We need the upper housing of the forearm pod that powers a hand exoskeleton; 24 a year, indoors.

Datum: forearm axis at the pod's front; x to the elbow, z up. It closes on a conical saddle, 102 mm long, with an outer radius from 38.5 mm (front) to 47 mm. M3 screws come up through the saddle at x = 5.5 and 96.5, 43° to either side.

Inside are a 50 × 59 mm board centred at x = 37, with plugs up to z = 58, and a 34 × 52 mm battery centred at x = 83. The battery's foam pad tops out at z = 62, and the housing must hold it down.

It carries a stop button (M8, bezel 9.6 mm), a charging jack (M8), and a slide switch (3 mm square lever, 3 mm travel, M2 screws 19 mm apart), all within the other hand's reach. A 5 mm cable with its plug fitted enters on the little finger's side, in a bushing for a 10 × 9 mm hole in a 1.6 mm wall. Stay below z = 90.

Loads are light, so the shell is a thin box: PETG, 1.8 mm thick, printed standing on its rear wall with support inside, under the front wall. It widens towards the elbow as the saddle does. The arched roof leaves room over the plugs, and chamfers bring the sides in to the saddle.

Four bosses at the corners take heat-set inserts for the screws from below. Two ribs under the roof end at z = 61.1, so they press the battery's foam by 0.9 mm and hold the pack without touching it.

The stop button goes in the roof near the front, in a pad 3.4 mm thick with a recess for its bezel. The switch is on the thumb-side chamfer and the jack in the rear wall. The cable enters through the other chamfer, where the wall is thinned to 1.6 mm for the bushing. A 1.4 mm slit runs from that hole to the shell's edge, so the cores can be laid in with their plug on.

CAD program (build123d, mm):

```python
"""Pod shell."""

import math
from functools import cache
from build123d import *

INSERT_D = 4
LEAD_IN = 0.3
SEAM_W = 0.5
SEAM_DEPTH = 0.2
BOSS_R = 3.9
CORE_SLIT = 1.4
BUSH_HOLE = 10
BUSH_FLATS = 9
BUSH_PANEL = 1.6
BUSH_ROOM = 12.4
POD_BUSH_X, POD_BUSH_DOWN = 42, 10
POD_L, POD_WALL, POD_EDGE = 102, 1.8, 1.5
ROOF_R, ROOF_DROP, POD_HALF, POD_SIDE, POD_CHAMFER = (76, 91), 7, (44.5, 54.5), 20, 41
SADDLE_R = (35.5, 44)
SADDLE_T = 3
POD_SCREWS = [(x, a) for x in (5.5, POD_L - 5.5) for a in (-43, 43)]
BUTTON_X = 9.5
BUTTON_Y = 27
BEZEL_D = 9.6
SWITCH_X = 74
SWITCH_DOWN = 6.5
SWITCH_TRAVEL = 3
SWITCH_PITCH = 19
PANEL_THREAD = 8
JACK_Z = 70
PACK, PACK_AT, PACK_PAD_T = (34, 52, 11), (82.7, 0, 48), 3
UP = (Align.CENTER, Align.CENTER, Align.MIN)
DOWN = (Align.CENTER, Align.CENTER, Align.MAX)


def sin(a):
    return math.sin(math.radians(a))


def cos(a):
    return math.cos(math.radians(a))


def tan(a):
    return math.tan(math.radians(a))


def along_pod(pair, x):
    return pair[0] + (pair[1] - pair[0]) * x / POD_L


@cache
def bore(d, depth, lead=LEAD_IN, sunk=0.0, above=0.6):
    """A hole from z = 0 down, with a lead-in or a countersink."""
    with BuildPart() as tool:
        with BuildSketch(Plane.XZ):
            Polygon((0, above), (0, -depth), (d / 2, -depth), (d / 2, -lead - sunk), (d / 2 + lead, -sunk), (d / 2 + lead, above), align=None)
        revolve(axis=Axis.Z)
    return tool.part


def cut(tool, *places):
    with Locations(*places):
        add(tool, mode=Mode.SUBTRACT)


FLIP = Rot(180, 0, 0)


def on_saddle(x, angle, out=0.0):
    """On the skin side of the pod's saddle, or so far outside it."""
    return Rot(-angle, 0, 0) * Pos(x, 0, along_pod(SADDLE_R, x)) * Rot(0, -SADDLE_SLOPE, 0) * Pos(0, 0, out)


SADDLE_SLOPE = math.degrees(math.atan2(SADDLE_R[1] - SADDLE_R[0], POD_L))


def pod_corner(x):
    """The lower edge of the pod's side wall."""
    half = along_pod(POD_HALF, x)
    tops = [math.sqrt(r * r - h * h) - ROOF_DROP for r, h in zip(ROOF_R, POD_HALF)]
    return Vector(x, half, along_pod(tops, x) - POD_SIDE)


def pod_faces():
    edge, down = (pod_corner(POD_L) - pod_corner(0)).normalized(), Vector(0, -cos(POD_CHAMFER), -sin(POD_CHAMFER))
    switch = Plane(pod_corner(SWITCH_X) + down * SWITCH_DOWN, edge, edge.cross(down))
    bush = Plane(*[(v.X, -v.Y, v.Z) for v in (pod_corner(POD_BUSH_X) + down * POD_BUSH_DOWN, down, edge.cross(down))])
    r = along_pod(ROOF_R, BUTTON_X)
    slope = math.degrees(math.atan2(ROOF_R[1] - ROOF_R[0], POD_L))
    button = Pos(BUTTON_X, 0, -ROOF_DROP) * Rot(-math.degrees(math.asin(BUTTON_Y / r)), 0, 0) * Pos(0, 0, r) * Rot(0, -slope, 0)
    return switch.location, bush.location, button, Pos(POD_L, 0, JACK_Z) * Rot(0, 90, 0)


SWITCH, POD_BUSH, BUTTON, JACK = pod_faces()
BEZEL_T, BUTTON_SEAT = 1, 3.4


def bush_seat(wall):
    """Cut-out for a strain relief bushing, in a wall that is thinned to its grip."""
    with BuildPart() as tool:
        with BuildSketch(Plane.XY.offset(0.5)):
            Circle(BUSH_HOLE / 2)
            Rectangle(BUSH_HOLE, BUSH_FLATS, mode=Mode.INTERSECT)
        extrude(amount=-wall - 0.6)
        with Locations((0, 0, -BUSH_PANEL)):
            Cylinder(BUSH_ROOM / 2, wall - BUSH_PANEL + 0.1, align=DOWN)
    return tool.part


@cache
def pod_body(inset):
    """The pod's outer shape, or what lies so far inside it; it runs on into the saddle."""
    with BuildPart() as body:
        for x in (inset, POD_L - inset):
            half, z = pod_corner(x).Y, pod_corner(x).Z
            corner = (half - inset, z + inset * tan((90 - POD_CHAMFER) / 2))
            side = [(corner[0] - 32 * cos(POD_CHAMFER), corner[1] - 32 * sin(POD_CHAMFER)), corner, (corner[0], 110)]
            with BuildSketch(Plane.YZ.offset(x)) as section:
                Polygon(*side, *[(-y, z) for y, z in side[::-1]], align=None)
                with Locations((0, -ROOF_DROP)):
                    Circle(along_pod(ROOF_R, x) - inset, mode=Mode.INTERSECT)
                fillet(section.vertices().filter_by(lambda v: abs(v.X) > corner[0] - 1), POD_EDGE)
        loft(ruled=True)
    return body.part


@cache
def forearm(out):
    """The cone of the saddle's skin side, or so far outside it."""
    with BuildPart() as cone:
        with BuildSketch():
            Polygon((-5, 0), (POD_L + 5, 0), *[(x, along_pod(SADDLE_R, x) + out / cos(SADDLE_SLOPE)) for x in (POD_L + 5, -5)], align=None)
        revolve(axis=Axis.X)
    return cone.part.rotate(Axis.X, -90)


with BuildPart() as fittings:
    for x, angle in POD_SCREWS:
        with Locations(on_saddle(x, angle)):
            Cylinder(BOSS_R, SADDLE_T + 7.6, align=UP)
            with Locations((math.copysign(3, x - POD_L / 2), 0, 0)):
                Box(6, 2 * BOSS_R, SADDLE_T + 7.6, align=UP)
    with Locations(*[(POD_L, y, PACK_AT[2] + PACK[2] + PACK_PAD_T - 0.9) for y in (-14, 14)]):  # ribs that hold the pack down
        Box(POD_L - PACK_AT[0] + 10, 1.6, 30, align=(Align.MAX, Align.CENTER, Align.MIN))
    with Locations(BUTTON):
        Cylinder(6.4, BUTTON_SEAT, align=DOWN)
    add(pod_body(1), mode=Mode.INTERSECT)
with BuildPart() as shell:
    add(pod_body(0))
    fillet([e for f in shell.faces().filter_by(Plane.YZ) for e in f.edges() if e.center().Z > 21 or abs(e.center().Y) > 1], 1)
    add(pod_body(POD_WALL), mode=Mode.SUBTRACT)
    add(fittings.part)
    add(forearm(SADDLE_T), mode=Mode.SUBTRACT)
    cut(bore(INSERT_D, 6.2), *[on_saddle(x, angle, SADDLE_T) * FLIP for x, angle in POD_SCREWS])
    cut(bore(BEZEL_D + 0.3, BEZEL_T, 0.1), BUTTON)
    cut(bore(PANEL_THREAD + 0.2, BUTTON_SEAT + 0.1, 0.1), BUTTON, JACK)
    with Locations(*[Pos(0, side * pod_corner(0).Y, pod_corner(0).Z) * Rot(side * POD_CHAMFER, 0, 0) * Pos(0, -side * 11, SADDLE_T) for side in (-1, 1)]):
        Box(2 * SEAM_DEPTH, 24, SEAM_W, mode=Mode.SUBTRACT)  # a fine line on the front wall carries the saddle's seam on along both chamfers
    cut(bush_seat(POD_WALL), POD_BUSH)
    with Locations(POD_BUSH):  # a slit to the seam, through which the harness's cores are laid in
        Box(16, CORE_SLIT, 2 * POD_WALL + 1, align=(Align.MIN, Align.CENTER, Align.CENTER), mode=Mode.SUBTRACT)
    with Locations(SWITCH):
        Box(SWITCH_TRAVEL + 3.6, 3.6, 6, mode=Mode.SUBTRACT)
    cut(bore(2.2, 3, 0.1), *[SWITCH * Pos(side * SWITCH_PITCH / 2, 0, 0) for side in (-1, 1)])

result = shell.part
```
